Design the plate between a robot arm's foot and the welded post below it. Datum is the arm's axis, on the plate's top.

Below: a head plate, 196 mm square and 20 thick, with four M12 threads on a 168 mm circle, on the x and y axes, and a 60 mm cable hole. Welding leaves it slightly uneven. Round it, the cabinet's top sheet lies 2 mm below your plate and carries a sponge gasket, 201 mm square inside and 209 outside, that seals on your underside.

Above: the foot, 218 mm square, which must cover your plate. It has M12 bolts at x, y = ±92 that reach 19 mm below it, two 8 mm dowels at (97, 75) and (-97, -75), and an O-ring between diameters 200 and 204 that seals on your top. Inside the foot, a cable socket with a 58 mm body needs M4 screws at x, y = ±31, reaching 7 mm.

Peak moment is 1070 N·m in any direction. The arm comes off a few times a year. Dusty hall, 120 a year.

The foot's bolts stand too near the head plate's edge to be tapped there, so this wider plate takes them. It is S235, 210 mm square, which covers the cabinet's gasket and stays hidden under the foot. I laser-cut it from thicker stock and face both sides to 22 mm, since the arm needs a flat seat and the O-ring a smooth one. Facing alone doesn't keep the seat flat: the screws would bend the plate down onto the uneven head plate. So before they are tightened, I fill the gaps round them with steel shims: rings 26 mm across with a 13 mm hole, which end 84 + 13 = 97 mm out, within the head plate's edge at 98. Their thickness is found with a feeler gauge, with the plate laid loose on the head plate before the cabinet goes on, as the cabinet's gasket then shuts the gauge out. The plate then comes off for the cabinet, and goes back on with each ring round its own screw. The rings only fill gaps and don't lift the plate, so the gasket keeps its 2 mm. As they are chosen for each post, the model shows the plate alone.

The 22 mm gives the foot bolts their full 19 mm of thread. The peak is worst across the corners, where a single bolt pulls 1070 / 0.26 = 4.1 kN, little for an M12.

The screws into the head plate must vanish under the foot, so they are countersunk, 27.9 mm across. Their seats end at a radius of 98 mm, 2 mm inside the O-ring. Bolts and dowels lie outside it, so no hole crosses the seal. The dowel holes are reamed for a press fit, so the pins stay here when the arm is lifted. Zinc plating protects the faces without thick paint.

The part in build123d (millimetres):

```python
"""Mounting plate. z = 0 is its underside; the brief's datum, on its top, lies at z = 22."""

from build123d import *

PITCH = {3: 0.5, 4: 0.7, 5: 0.8, 6: 1.0, 8: 1.25, 10: 1.5, 12: 1.75, 16: 2.0}
CLEARANCE = {3: 3.4, 4: 4.5, 5: 5.5, 6: 6.6, 8: 9.0, 10: 11.0, 12: 13.5}
SINK_RATIO = 2.24  # ISO 10642 head over thread
SINK_BELOW = 0.5  # countersunk heads lie this far under the skin
PIN_GRIP = 0.02  # dowels, in reamed holes
FOOT_BOLTS = 184
FOOT_DOWEL = (8, 97, 75)
HEAD_BOLTS = 84
HARNESS_HOLE = 60
MOUNT_PLATE = (210, 22)
BASE_SOCKET_SCREWS = 62
DOWN = (Align.CENTER, Align.CENTER, Align.MAX)
FLIP = Rot(180, 0, 0)


def circle_of(count, diameter, z, start=0.0, facing=1):
    """Places on a bolt circle; each z axis points out of the face, toward the screw's head."""
    return [Rot(0, 0, start + 360 * k / count) * Pos(diameter / 2, 0, z) * (FLIP if facing < 0 else Pos()) for k in range(count)]


def grid_of(xs, ys, z=0.0):
    return [Pos(x, y, z) for x in xs for y in ys]


def pair(span):
    return (-span / 2, span / 2)


def drill(places, diameter, depth):
    with Locations(*places):
        Cylinder(diameter / 2, depth, align=DOWN, mode=Mode.SUBTRACT)


def tap_depths(thread, engaged):
    """Full thread and full drill diameter for a screw that goes in so far."""
    return engaged + 2 * PITCH[thread], engaged + 4 * PITCH[thread]


def tap_blind(places, thread, engaged):
    tapped, drilled = tap_depths(thread, engaged)
    drill(places, thread - PITCH[thread], drilled)
    drill(places, thread, tapped)


DOWEL_PLACES = [Pos(side * FOOT_DOWEL[1], side * FOOT_DOWEL[2]) for side in (-1, 1)]


def on_top(places, thickness):
    return [Pos(0, 0, thickness) * place for place in places]


HEAD_HOLES = circle_of(4, 2 * HEAD_BOLTS, 0)  # steel shims, measured for each post, fill the gaps under these
HEAD_SINK = SINK_RATIO * 12 + 2 * SINK_BELOW
MOUNT_TAPS = grid_of(pair(FOOT_BOLTS), pair(FOOT_BOLTS), MOUNT_PLATE[1])
BASE_SOCKET_HOLES = grid_of(pair(BASE_SOCKET_SCREWS), pair(BASE_SOCKET_SCREWS))

side, thick = MOUNT_PLATE
with BuildPart() as plate:
    with BuildSketch():
        RectangleRounded(side, side, 4)
        Circle(HARNESS_HOLE / 2, mode=Mode.SUBTRACT)
    extrude(amount=thick)
    drill(MOUNT_TAPS, 12, thick)
    tap_blind(on_top(BASE_SOCKET_HOLES, thick), 4, 7)
    drill(on_top(HEAD_HOLES, thick), CLEARANCE[12], thick)
    with Locations(*on_top(HEAD_HOLES, thick)):
        Cone(1, HEAD_SINK / 2, HEAD_SINK / 2 - 1, align=DOWN, mode=Mode.SUBTRACT)
    drill(on_top(DOWEL_PLACES, thick), FOOT_DOWEL[0] - PIN_GRIP, thick)

result = plate.part
```
